The electronics at the front of a delivery robot need a white cover that a technician can take off from the front without unplugging anything. It splits across the robot at the mast, and this part is one half. Measure from the mast's axis at deck level.

- The mast is an oval, 46 across and 76 along the robot. It passes up through the cover's top.
- Inside, a sheet frame reaches 150 to each side and up to 70 from the split. Its edges stand 388 high. Its roof is 385.5 high and carries an 8 mm foam seal that wants squeezing to 6.
- Lamp stems of 24 mm diameter pass out through both sides at the split, 376 up. Collars of 30 mm cover the holes from outside.
- Outside, there is room for 180 to each side and 80 from the split.
- Two screws come up through the deck into blocks bonded inside each half. Magnets bonded inside at the split draw the halves together.

There is no load but hands and knocks. Sun, rain and frost reach it. We need 100 halves a year.

A cover this large needs a cheap tool at 100 a year, so it is vacuum formed into a hollow mould. ASA stands sun and frost without paint. The shape is the same front and rear, so one mould makes both halves.

Each half is 354 mm wide, 394 high and 75 deep, from sheet that gives a 2.5 mm wall. Forming asks for 1.5 degrees of draft away from the split and for generous edges: 24 mm at the upper corners and 22 mm round the end face. At the split, the underside of the top comes 391.5 mm above the deck, which squeezes the seal to 6 mm. The draft lowers the top by 1 mm at the mast's front and rear, where the seal runs round the mast and is squeezed to 5 mm. That is tighter than asked, and frost brings the top down about 0.9 mm more, to about 4 mm. This is half the foam's thickness, which closed-cell foam bears, but no more should be asked of it.

A router then trims the foot and the split, 0.2 mm short each, so that two halves meet without fighting. It also cuts half of the mast's oval, with 0.8 mm to spare all round, and a half-round notch of 27 mm for each lamp stem. Because every opening lies on the split, the front half pulls straight off once its two screws are out.

Frost sets the size of the lamp notches. From 20 down to -15 degrees the ASA shrinks about 0.9 mm more than the aluminium frame over the 376 mm up to the stem. Notches of 25 mm would leave only 0.5 mm round the stem, so the cover would bind on it. At 27 mm they leave 1.5 mm, of which frost takes all but 0.6 mm. The 30 mm collars reach 1.5 mm past the notches, and so still cover them in frost, by 0.6 mm.

The model, in CadQuery:

```python
"""Housing half."""

import math
import cadquery as cq

SIDES = (-1, 1)  # left, right
SHEET = 2
BAND_TOP = 270
DECK_TOP = BAND_TOP + SHEET
HOUSING_W = 354
HOUSING_L = 150
HOUSING_H = 394
HOUSING_R = 22
HOUSING_DRAFT, HOUSING_CORNER, HOUSING_TRIM = 1.5, 24, 0.2  # two formed halves meet at the mast, and the front one comes off the boards
HOUSING_WALL = 2.5
MAST_W = 46
MAST_L = 76
EAR_Z = 648
EAR_SPIGOT_D = 24


def housing_body(inset=0, beyond=0):
    """Half of the housing as it is formed, before its foot is trimmed off: the seam lies on z = 0, and y points up from the deck."""
    grow = beyond * math.tan(math.radians(HOUSING_DRAFT)) - inset
    return (
        cq.Workplane("XY", origin=(0, HOUSING_H / 2 - HOUSING_R, -beyond))
        .sketch()
        .rect(HOUSING_W + 2 * grow, HOUSING_H + 2 * HOUSING_R + 2 * grow)
        .vertices()
        .fillet(HOUSING_CORNER + grow)
        .finalize()
        .extrude(HOUSING_L / 2 - inset + beyond, taper=HOUSING_DRAFT)
        .faces(">Z")
        .edges()
        .fillet(HOUSING_R - inset)
    )


EAR_NOTCHES, EAR_NOTCH_D = [(i * HOUSING_W / 2, EAR_Z - DECK_TOP, 0) for i in SIDES], EAR_SPIGOT_D + 3  # in frost the notches sink 0.9 against the stems


def mast_notch():
    return (
        cq.Workplane("XZ", origin=(0, HOUSING_H, 0))
        .slot2D(MAST_L + 1.6, MAST_W + 1.6, 90)
        .extrude(HOUSING_R)
    )


trimmed = cq.Workplane("XY", origin=(0, HOUSING_TRIM, HOUSING_TRIM)).box(
    HOUSING_W + 10, HOUSING_H + 10, HOUSING_L, centered=(True, False, False)
)

half = (
    housing_body()
    .cut(housing_body(HOUSING_WALL, 1))
    .intersect(trimmed)
    .cut(mast_notch())
)
for notch in EAR_NOTCHES:
    half = half.cut(
        cq.Workplane("YZ", origin=notch).circle(EAR_NOTCH_D / 2).extrude(HOUSING_R, both=True)
    )

result = half
```
